This end piece bolts a servo motor to its machine, in coolant splash (IP65), and carries the front bearing and the shaft seal; 5,000 are needed a year. Measured rearward from the mounting face, a 180 mm square, it meets the machine's 114.3 recess with a pilot 3.2 high and M12 bolts on a 200 circle at the corners; a 40 x 60 x 7 seal from -0.7; a 45 x 85 x 19 ball bearing from 15.5, held by a plate with four M5 screws on a 98 circle, with a circlip 56 across before it that goes in through the seal's bore; and, from 18, a housing with a 165 H7 bore, 11 deep, and eight M8 threads on a 186 circle, at 30 and 60 degrees in each quarter. The bearing brings 2.0 kN across the shaft and 610 N along it, and the winding's insulation begins at 37.

Bearing, seal and pilot have to share one axis, and the joint must keep coolant out. A gravity die casting in A356 gives a sound, thick hub at this volume, with 1.2 of stock on the turned faces.

The bearing seat and the 165 spigot both open to the rear, so one chucking can turn them. The spigot is 9 long and has a groove 1.6 deep for a 2 mm O-ring. The hub ends 0.15 short of the bearing, so the plate clamps the ring and not the hub.

Between seal and bearing the bore is 57, which lets the 56 circlip through; behind that it opens to 76, where the circlip can be spread. The M8 heads, 8 high, sink into counterbores 9 deep and stay clear of the machine. Behind the 6 mm front wall, eight ribs tie the hub to the rim. Three shallow pockets mark the pilot's face.

CAD program (build123d, mm):

```python
"""Front flange."""

import math
from build123d import *

PAINT_DRAFT = 1.5  # degrees, on the outer walls of the castings
CORE_DRAFT = 3  # degrees, in their pockets
CAST_STOCK = 1.2  # a side, on faces that are turned
LEAD_IN = 0.5
SPIGOT_PLAY = 0.01
CORD_GROOVE_W = 2.8
CORD_GROOVE_H = 1.6
FRAME = 180
FLANGE_T, FLANGE_DIAGONAL, FLANGE_CORNER_R = 18, 233, 6
PILOT_D, PILOT_H, PILOT_PLAY = 114.3, 3.2, 0.02
MOUNT_CIRCLE, MOUNT_HOLE = 200, 13.5
POCKET_IN_R, POCKET_OUT_R, POCKET_RIB, POCKET_DEPTH, POCKET_RIM_R, POCKETS = 36, 44.5, 11, 2.5, 0.8, 3
TIE_CIRCLE, TIE_ANGLES = 186, [quarter + a for quarter in (0, 90, 180, 270) for a in (30, 60)]
TIE_HOLE = 9
TIE_BORE = 14
FLANGE_SINK = 9
FLANGE_WALL, RIB_T, FLANGE_RIBS = 6, 5, 8
SPIGOT_L, SPIGOT_IN_R, SPIGOT_GROOVE_AT = 9, 76.5, 3
SEAL_OD = 60
SEAL_W = 7
SEAL_Z = -0.7
SEAL_STOP_D, SEAL_STOP_T = 57, 1.5  # the front circlip passes it, and is spread behind it
FRONT_OD = 85
FRONT_W = 19
FRONT_Z = 15.5
FRONT_END = FRONT_Z + FRONT_W
RETAINER_NIP = 0.15  # the bearing stands so far out of its hub, and the retainer clamps it
FRONT_HUB_END = FRONT_END - RETAINER_NIP
FRONT_SHOULDER_D, FRONT_HUB_R = 76, 48
RETAINER_CIRCLE = 98
RETAINER_EAR_R = 6.5
RETAINER_SCREWS = 4
RETAINER_D = 5
RETAINER_THREAD = 11
BORE_D = 165


def tan(degrees):
    return math.tan(math.radians(degrees))


def polar(r, degrees):
    return r * math.cos(math.radians(degrees)), r * math.sin(math.radians(degrees))


TIES = [polar(TIE_CIRCLE / 2, a) for a in TIE_ANGLES]
MOUNTS = [polar(MOUNT_CIRCLE / 2, a) for a in (45, 135, 225, 315)]
RETAINER_HOLES = [polar(RETAINER_CIRCLE / 2, k * 360 / RETAINER_SCREWS) for k in range(RETAINER_SCREWS)]
TAP_DRILL = {3: 2.5, 4: 3.3, 5: 4.2, 8: 6.8}
PITCH = {3: 0.5, 4: 0.7, 5: 0.8, 8: 1.25}
DRILL_POINT = 140


def outline(points, plane=Plane.XY):
    """A sketch through the corners (u, v) or (u, v, radius)."""
    with BuildSketch(plane) as sketch:
        with BuildLine():
            Polyline(*[p[:2] for p in points], close=True)
        make_face()
        for u, v, radius in (p for p in points if len(p) == 3):
            fillet(sketch.vertices().sort_by_distance((u, v, 0))[0], radius)
    return sketch.sketch


def half_section(points):
    """The same through (radius, z), to be revolved about Z."""
    return outline(points, Plane.XZ)


def drill_depth(size, thread):
    """The full diameter of a tap drill goes this deep."""
    return thread + 1.6 * PITCH[size]


def tapped_hole(size, thread):
    """A blind thread, from z = 0 down, with the rest of its drilled hole."""
    core, deep = TAP_DRILL[size] / 2, drill_depth(size, thread)
    with BuildPart() as hole:
        revolve(half_section([(0, 0), (size / 2, 0), (size / 2, -thread), (core, -thread), (core, -deep), (0, -deep - core / tan(DRILL_POINT / 2))]), Axis.Z)
    return hole.part


def spigot(d, length, foot, way, play=SPIGOT_PLAY):
    """(radius, z) along a spigot with its O-ring groove and lead-in, from its foot at z = foot toward way (1 or -1)."""
    r, root = (d - play) / 2, d / 2 - CORD_GROOVE_H
    steps = [(r, 0), (r, SPIGOT_GROOVE_AT), (root, SPIGOT_GROOVE_AT), (root, SPIGOT_GROOVE_AT + CORD_GROOVE_W), (r, SPIGOT_GROOVE_AT + CORD_GROOVE_W), (r, length - LEAD_IN), (r - LEAD_IN, length)]
    return [(radius, foot + way * z) for radius, z in steps]


def rib(inner, outer, floor, top):
    """A radial rib along X, with draft, standing from floor to top."""
    root = RIB_T / 2 + abs(top - floor) * tan(CORE_DRAFT) / 2
    tip = RIB_T - root
    with BuildPart() as web:
        extrude(outline([(-root, floor), (root, floor), (tip, top, 1), (-tip, top, 1)], Plane.YZ.offset(inner)), outer - inner, dir=(1, 0, 0))
    return web.part


FLANGE_BORES = [  # (radius, z), from the pilot's face to the hub's end
    (SEAL_OD / 2 + LEAD_IN, -PILOT_H), (SEAL_OD / 2, -PILOT_H + 3 * LEAD_IN), (SEAL_OD / 2, SEAL_Z + SEAL_W), (SEAL_STOP_D / 2, SEAL_Z + SEAL_W),
    (SEAL_STOP_D / 2, SEAL_Z + SEAL_W + SEAL_STOP_T), (FRONT_SHOULDER_D / 2, SEAL_Z + SEAL_W + SEAL_STOP_T), (FRONT_SHOULDER_D / 2, FRONT_Z),
    (FRONT_OD / 2, FRONT_Z), (FRONT_OD / 2, FRONT_HUB_END - LEAD_IN), (FRONT_OD / 2 + LEAD_IN, FRONT_HUB_END)]
FLANGE_FACE = [((PILOT_D - PILOT_PLAY) / 2 - LEAD_IN, -PILOT_H), ((PILOT_D - PILOT_PLAY) / 2, -PILOT_H + LEAD_IN), ((PILOT_D - PILOT_PLAY) / 2, 0)]
FLANGE_SPIGOT = spigot(BORE_D, SPIGOT_L, FLANGE_T, 1)


def front_flange_casting():
    """The flange as it leaves its die, parted at the front face."""
    s, lean = CAST_STOCK, tan(CORE_DRAFT)
    back, rim, hub = FLANGE_T + s, FLANGE_T + SPIGOT_L + s, FRONT_HUB_END + s
    stop = SEAL_Z + SEAL_W + SEAL_STOP_T + s
    with BuildPart() as casting:
        with BuildSketch(Plane.XY.offset(-s)) as plate:
            Rectangle(FRAME, FRAME)
            Circle(FLANGE_DIAGONAL / 2, mode=Mode.INTERSECT)
            fillet(plate.vertices(), FLANGE_CORNER_R)
        extrude(amount=back + s, taper=PAINT_DRAFT)
        # pilot, spigot and bearing hub
        revolve(half_section([(0, -PILOT_H), (PILOT_D / 2 + s, -PILOT_H), (PILOT_D / 2 + s + PILOT_H * lean, 0), (BORE_D / 2 + s + 4, FLANGE_T),
                              (BORE_D / 2 + s + 4, back), (BORE_D / 2 + s + 0.5, back, 2), (BORE_D / 2 + s, rim), (FRONT_HUB_R + 1, rim), (FRONT_HUB_R + 1, hub), (0, hub)]), Axis.Z)
        # the hollow between hub and rim
        revolve(half_section([(FRONT_HUB_R, hub), (FRONT_HUB_R + (hub - FLANGE_WALL) * lean, FLANGE_WALL, 3), (SPIGOT_IN_R - (rim - FLANGE_WALL) * lean, FLANGE_WALL, 3),
                              (SPIGOT_IN_R, rim), (SPIGOT_IN_R, hub + 1), (FRONT_HUB_R, hub + 1)]), Axis.Z, mode=Mode.SUBTRACT)
        with PolarLocations(0, FLANGE_RIBS):
            add(rib(FRONT_HUB_R - 2, SPIGOT_IN_R + 2, FLANGE_WALL - 1, FLANGE_T))
        with BuildSketch(Plane.XY.offset(hub)):
            with Locations(RETAINER_HOLES):
                Circle(RETAINER_EAR_R - 1.5)
        extrude(amount=FLANGE_WALL - 1 - hub, taper=-CORE_DRAFT)
        # cored bores
        seal, seat, room = SEAL_OD / 2 - s, FRONT_OD / 2 - s, FRONT_SHOULDER_D / 2 - s
        revolve(half_section([(0, -PILOT_H), (seal, -PILOT_H), (seal - 0.4, SEAL_Z + SEAL_W - s), (SEAL_STOP_D / 2 - s, SEAL_Z + SEAL_W - s), (SEAL_STOP_D / 2 - s + 0.2, stop),
                              (room - 0.3, stop, 1), (room, FRONT_Z + s), (seat - 0.6, FRONT_Z + s, 1), (seat, hub), (0, hub)]), Axis.Z, mode=Mode.SUBTRACT)
        # three pockets in the pilot's face
        with BuildPart(mode=Mode.SUBTRACT) as pockets:
            with BuildSketch(Plane.XY.offset(-PILOT_H)) as mouths:
                Circle(POCKET_OUT_R)
                Circle(POCKET_IN_R, mode=Mode.SUBTRACT)
                with PolarLocations((POCKET_IN_R + POCKET_OUT_R) / 2, POCKETS, 180 / POCKETS):
                    Rectangle(2 * POCKET_RIB, POCKET_RIB, mode=Mode.SUBTRACT)
                fillet(mouths.vertices(), 2.5)
            extrude(amount=POCKET_DEPTH, taper=10)
            fillet(pockets.edges().group_by(Axis.Z)[-1], 1.5)
        fillet([edge for edge in casting.edges().group_by(Axis.Z)[0] if POCKET_IN_R - 1 < math.hypot(*tuple(edge @ 0.5)[:2]) < POCKET_OUT_R + 1], POCKET_RIM_R)
    return casting.part


far = FLANGE_DIAGONAL
with BuildPart() as flange:
    add(front_flange_casting())
    revolve(half_section([*FLANGE_FACE, (far, 0), (far, -PILOT_H)]), Axis.Z, mode=Mode.SUBTRACT)
    revolve(half_section([(far, FLANGE_T), *FLANGE_SPIGOT, (SPIGOT_IN_R - 2, FLANGE_T + SPIGOT_L), (SPIGOT_IN_R - 2, FRONT_HUB_END), (0, FRONT_HUB_END), (0, far), (far, far)]), Axis.Z, mode=Mode.SUBTRACT)
    revolve(half_section([(0, -PILOT_H), *FLANGE_BORES, (0, FRONT_HUB_END)]), Axis.Z, mode=Mode.SUBTRACT)
    with Locations(Plane.YX):
        with Locations(MOUNTS):
            CounterSinkHole(MOUNT_HOLE / 2, MOUNT_HOLE / 2 + LEAD_IN, FLANGE_T + 1, 90)
        with Locations(TIES):
            CounterBoreHole(TIE_HOLE / 2, TIE_BORE / 2, FLANGE_SINK, FLANGE_T + 1)
            CounterSinkHole(TIE_BORE / 2, TIE_BORE / 2 + LEAD_IN, FLANGE_SINK, 90)
    with Locations([(x, y, FRONT_HUB_END) for x, y in RETAINER_HOLES]):
        add(tapped_hole(RETAINER_D, RETAINER_THREAD), mode=Mode.SUBTRACT)

result = flange.part
```
